- Visible skin of a floor lamp's round base; hides the ballast under it. Datum: the ballast's underside, on the pole's axis.
- Ballast: 185 mm across up to 9.5 mm high, then 164 mm across up to a flat top at 15.2 mm.
- An M16 stud passes down the centre. A ring 35 mm across clamps the cover onto the ballast's top.
- A snap bushing for the mains cord sits in the rim, centred 5.2 mm above the datum. It needs a round-ended slot 9.2 x 6 mm, long side level, and its neck is 1.1 mm long.
- Base no more than 220 mm across. It stands indoors, is wiped clean and gets knocked by shoes and vacuum cleaners.
- 3,000 a year.

The cover has to look solid while the ballast does the work, so it is a thin shell: C260 brass sheet, 0.8 mm, laser-cut, drawn, polished and lacquered. That thickness also suits the cord bushing.

It follows the ballast in one step, 190 mm across below and 170 above. Only the flat top touches: 15.2 mm of ballast plus 0.8 of sheet makes 16 mm, and the rim then ends level with the ballast's underside. Round the side there is 1.7 mm of air and over the ledge 1.2 mm, so a rough casting cannot hold the cover off its seat. Inside radii at the outer corners are 1.6 mm, two thicknesses, so that the sheet draws without splitting.

The centre hole is 16.5 mm for the M16 stud. The cord slot leaves 2.2 mm of brass below it, enough to keep the rim closed.

CAD program (FreeCAD, mm):

```python
"""Base cover."""

import math

import FreeCAD as App
import Part
from FreeCAD import Vector

BASE_D, LEDGE_H = 190, 11.5
STEP_D, BASE_H = 170, 16
COVER_T = 0.8
COVER_R = 2 * COVER_T  # least inside radius of a drawn corner
CORD_HOLE_W, CORD_HOLE_H, CORD_HOLE_Z = 9.2, 6, 5.2  # slot for the cord bushing
STUD_HOLE = 16.5


def cover_form(inset):
    """The solid under the cover's outer face, or under a face so much further in."""
    rim, step, ledge, top = BASE_D / 2 - inset, STEP_D / 2 - inset, LEDGE_H - inset, BASE_H - inset
    outer_r, inner_r = COVER_R + COVER_T - inset, COVER_R + inset
    # distance of each arc's midpoint from the sharp corner, along x and z
    outer_m = outer_r * (1 - math.sqrt(0.5))
    inner_m = inner_r * (1 - math.sqrt(0.5))

    p1 = Vector(0, 0, 0)
    p2 = Vector(rim, 0, 0)
    p3 = Vector(rim, 0, ledge - outer_r)
    p4 = Vector(rim - outer_r, 0, ledge)
    p5 = Vector(step + inner_r, 0, ledge)
    p6 = Vector(step, 0, ledge + inner_r)
    p7 = Vector(step, 0, top - outer_r)
    p8 = Vector(step - outer_r, 0, top)
    p9 = Vector(0, 0, top)
    profile = [
        Part.LineSegment(p1, p2),
        Part.LineSegment(p2, p3),
        Part.Arc(p3, Vector(rim - outer_m, 0, ledge - outer_m), p4),
        Part.LineSegment(p4, p5),
        Part.Arc(p5, Vector(step + inner_m, 0, ledge + inner_m), p6),
        Part.LineSegment(p6, p7),
        Part.Arc(p7, Vector(step - outer_m, 0, top - outer_m), p8),
        Part.LineSegment(p8, p9),
        Part.LineSegment(p9, p1),
    ]
    face = Part.Face(Part.Wire([g.toShape() for g in profile]))
    return face.revolve(Vector(0, 0, 0), Vector(0, 0, 1), 360)


stud_hole = Part.makeCylinder(STUD_HOLE / 2, BASE_H)

slot_r = CORD_HOLE_H / 2
slot_x = CORD_HOLE_W / 2 - slot_r
slot_y = BASE_D / 2 + COVER_T  # starts clear of the rim
low, high = CORD_HOLE_Z - slot_r, CORD_HOLE_Z + slot_r
slot = [
    Part.LineSegment(Vector(-slot_x, slot_y, low), Vector(slot_x, slot_y, low)),
    Part.Arc(
        Vector(slot_x, slot_y, low),
        Vector(slot_x + slot_r, slot_y, CORD_HOLE_Z),
        Vector(slot_x, slot_y, high),
    ),
    Part.LineSegment(Vector(slot_x, slot_y, high), Vector(-slot_x, slot_y, high)),
    Part.Arc(
        Vector(-slot_x, slot_y, high),
        Vector(-slot_x - slot_r, slot_y, CORD_HOLE_Z),
        Vector(-slot_x, slot_y, low),
    ),
]
cord_hole = Part.Face(Part.Wire([g.toShape() for g in slot])).extrude(Vector(0, -3 * COVER_T, 0))

result = cover_form(0).cut(cover_form(COVER_T)).cut(stud_hole).cut(cord_hole)
Part.show(result)
```
